Lining for the shin cuff of a walking trainer.

The cuff's shell is soft, 140 mm high and eight-sided with rounded corners. Its inner faces lie 73 mm from the middle. It is open at the back, where the leg is laid in, and two straps close it. The lining stays inside it.

- When a knee buckles, the shin pushes forward with 400 N.
- Four rivet heads stand 3 mm into the shell on its front slopes; the patient must not feel them.
- Many patients have no feeling in the skin, so edges and pressure points are not acceptable.
- A leg 115 mm wide must fit.
- The lining must flex when the cuff is opened.
- One per leg, 600 a year.

Pressure on the skin decides this part. The lining covers the shell's full height of 140 mm and runs round it as far as the opening. Its rounded edges leave 130 mm of the height to bear on the shin, so across a leg 115 mm wide, 400 N spreads to 27 kPa at best.

In plain foam 8 mm thick, each rivet head would squeeze the foam to 5 mm, or push it up to 3 mm toward the shin, and make a pressure point. The lining therefore has four pockets in its outer face, 10 mm wide and 4 mm deep, on the middle line of both front slopes, 51 mm above and 19 mm below mid-height. They leave 1 mm free over each head, and 4 mm of foam over that. When the shin sinks 2 mm into the lining, the foam gives by a quarter over a head and beside it alike, so up to there a head presses no harder than the rest. The foam must be closed-cell, so that 27 kPa does not sink the shin further: squeezed by a quarter, the air shut in its cells alone pushes back with 100 x (1/0.75 - 1) = 33 kPa. Soft open-cell foam would give way, and let the heads press through. Thicker foam would take room from the leg: at 8 mm the inside measures 130 mm across, against the 115 asked for.

Apart from these pockets and its rounded edges the band has one thickness throughout, with no seams, so there is no step within its inner face to mark the skin. It can therefore be cut flat from sheet, without a mould. The pockets are milled, and the edges ground round, while it lies flat. It is then shaped over a form, so that it lies in the shell's rounded corners without creases, and glued in. The back stays open, and the foam bends with the shell when the straps are undone.

The edges toward the skin are rounded by 5 mm all round, because square ones are not acceptable on skin without feeling. This takes 10 mm from the height that bears on the shin, and raises the pressure from 25 to 27 kPa. The four corners beside the opening are rounded by 8 mm as well, so that no point is left where two edges meet. The shell's designer is asked to round the shell's four corners by the same 8 mm; left square, they would stand out 3 mm past the lining.

CAD program (FreeCAD, mm):

```python
"""Cuff pad."""

from math import cos, radians, tan

import FreeCAD as App
import Part
from FreeCAD import Vector

Z = Vector(0, 0, 1)
CUFF_SIZE, CUFF_T, CUFF_PAD_T, CUFF_H, CUFF_CORE = 75, 2, 8, 140, 30  # half the width outside; the corners' centres from the middle
CUFF_WING = 10
RIVET_Z = (-19, 51)  # the rivet heads' heights from the middle
POCKET_D, POCKET_DEPTH = 10, 4  # for a head 8.75 wide and 3 high
PAD_EDGE, PAD_CORNER = 5, 8  # rounded toward the skin, and beside the opening


def cuff_point(size, facet, along=0):
    """A point on one of the cuff's eight facets, counted from the front; size is its distance from the middle."""
    return App.Rotation(Z, 45 * facet).multVec(Vector(along, -size, 0))


def cuff_line(size, first, last, past):
    """The edges of a line round the cuff, with an arc at each corner."""
    flat = CUFF_CORE * tan(radians(22.5))
    corner = CUFF_CORE / cos(radians(22.5)) + size - CUFF_CORE
    edges = []
    start = cuff_point(size, first, -past)
    for k in range(first, last):
        a, b = cuff_point(size, k, flat), cuff_point(size, k + 1, -flat)
        edges.append(Part.LineSegment(start, a).toShape())
        edges.append(Part.Arc(a, cuff_point(corner, k + 0.5), b).toShape())
        start = b
    edges.append(Part.LineSegment(start, cuff_point(size, last, past)).toShape())
    return edges


def cuff_band(inside, thick, first, last, past=0):
    """A band round the cuff from the middle of one facet to the middle of another, and past them."""
    outside = inside + thick
    first_end = Part.LineSegment(cuff_point(outside, first, -past), cuff_point(inside, first, -past)).toShape()
    last_end = Part.LineSegment(cuff_point(inside, last, past), cuff_point(outside, last, past)).toShape()
    inner = cuff_line(inside, first, last, past)
    outer = cuff_line(outside, first, last, past)
    return Part.Face(Part.Wire([*inner, last_end, *outer[::-1], first_end]))


inside = CUFF_SIZE - CUFF_T - CUFF_PAD_T
band = cuff_band(inside, CUFF_PAD_T, -3, 3, CUFF_WING)
band.translate(Vector(0, 0, -CUFF_H / 2))
pad = band.extrude(Vector(0, 0, CUFF_H))
pad = pad.makeFillet(PAD_CORNER, [e for e in pad.Edges if abs(e.Length - CUFF_PAD_T) < 1e-3])

front = Vector(0, -inside, CUFF_H / 2)
pad = pad.makeFillet(PAD_EDGE, [e for e in pad.Edges if e.CenterOfMass.distanceToPoint(front) < 1e-3])  # it runs on round the whole inner face

pockets = []
for side in (-1, 1):
    for z in RIVET_Z:
        base = cuff_point(CUFF_SIZE - CUFF_T, side) + Vector(0, 0, z)
        pockets.append(Part.makeCylinder(POCKET_D / 2, POCKET_DEPTH, base, cuff_point(-1, side)))
pad = pad.cut(pockets)

result = pad
Part.show(result)
```
